A small quadcopter lands on its tail at one point, and the part there must cushion a flat drop that puts 120 N on it. It hangs under a flat aluminium plate, held by two M2 screws from below with 3.8 mm heads, 8 mm to each side of the centre line; the ground is 10.6 mm below the plate, which ends 4 mm behind the screws. Landings are on grass, gravel and tarmac, and 2,000 a year are wanted.

Cushioning and abrasion both point to TPU, and the volume pays for a mould. The shape is a fin on the centre line under a 1 mm flange. The flange spreads to both screws, and the fin, 3 mm thick, leaves their heads free for the key.

The fin stands on about 12 mm of straight edge, from 4 mm ahead of the screws to 8 mm behind. Its rear corner is rounded upward, so it slides over rough ground when the aircraft drifts backward, and a thin toe runs on aft. In a forward drift the front corner leads, and as drawn its radius is only 0.5 mm, which can catch on grass and gravel. That radius must grow to 3 mm before the mould is cut; about 10 mm of straight edge then remains.

Three windows of 1.2 x 2.4 mm soften the foot. At their level about 7 x 2.85 mm of rubber carries the load under the neck, so 120 N gives 6 MPa: a firm squeeze, but one that TPU recovers from.

The fin thins toward the ground by 0.7 degrees a side, to leave the mould. The windows run across it, so they need a slide.

The part in CadQuery (millimetres):

```python
"""Tail skid. x from the centre line, y aft with the screws at 89.5, z up from the ground."""

from math import radians, tan
import cadquery as cq

PLATE_T = 1.6
ARM_T = 3
Z_BOTTOM = 6
Z_ARM = Z_BOTTOM + PLATE_T
Z_CENTRE = Z_ARM + ARM_T
TAIL_POST = (8, 89.5)
DRAFT = 0.7
M2_CLEAR = 2.2
SKID_T = 1
FIN_T, FIN_EDGE = 3, [(85, 0, 0.5), (99.5, 0, 5), (102, 2.2, 0.3), (104.6, 2.2, 0.3), (104.6, 4, 0), (95.4, 4, 0), (94.4, Z_CENTRE - SKID_T, 0),
                      (84.2, Z_CENTRE - SKID_T, 0)]
FIN_WINDOW, FIN_WINDOW_AT, FIN_WINDOW_PITCH = (1.2, 2.4), (89.3, 2.8), 1.9
TAIL_FLANGE = [(2.5, 83.8, 1), (11, 86.6, 2.8), (11, 92.6, 2.8), (2.5, 94.4, 1)]


def pair(x, y):
    """A place and its mirror image across the centre line."""
    return [(x, y), (-x, y)]


def flipped(corners):
    return [(-x, y, r) for x, y, r in reversed(corners)]


def rounded(corners, workplane, thickness):
    """A polygonal plate with a radius at each corner."""
    plate = workplane.polyline([(x, y) for x, y, _ in corners]).close().extrude(thickness)
    for x, y, r in corners:
        if r:
            middle = workplane.plane.toWorldCoords((x, y, thickness / 2)).toTuple()
            plate = plate.edges(cq.selectors.NearestToPointSelector(middle)).fillet(r)
    return plate


root = Z_CENTRE - SKID_T
foot = FIN_T / 2 - root * tan(radians(DRAFT))
side = cq.Workplane("YZ", origin=(-FIN_T, 0, 0))

fin = (
    cq.Workplane("XZ", origin=(0, TAIL_POST[1] + 20, 0))
    .polyline([(-foot, 0), (foot, 0), (FIN_T / 2, root), (-FIN_T / 2, root)])
    .close()
    .extrude(40)
    .intersect(rounded(FIN_EDGE, side, 2 * FIN_T))
)

flange = rounded(TAIL_FLANGE + flipped(TAIL_FLANGE), cq.Workplane("XY", origin=(0, 0, root)), SKID_T)

fin_windows = (
    cq.Workplane("YZ", origin=(-FIN_T, 0, 0))
    .center(*FIN_WINDOW_AT)
    .rarray(FIN_WINDOW_PITCH, 1, 3, 1)
    .rect(*FIN_WINDOW)
    .extrude(2 * FIN_T)
    .edges("|X")
    .fillet(0.3)
)

result = (
    fin.union(flange)
    .cut(fin_windows)
    .faces(">Z")
    .workplane(origin=(0, 0, Z_CENTRE))
    .pushPoints(pair(*TAIL_POST))
    .hole(M2_CLEAR)
)
```
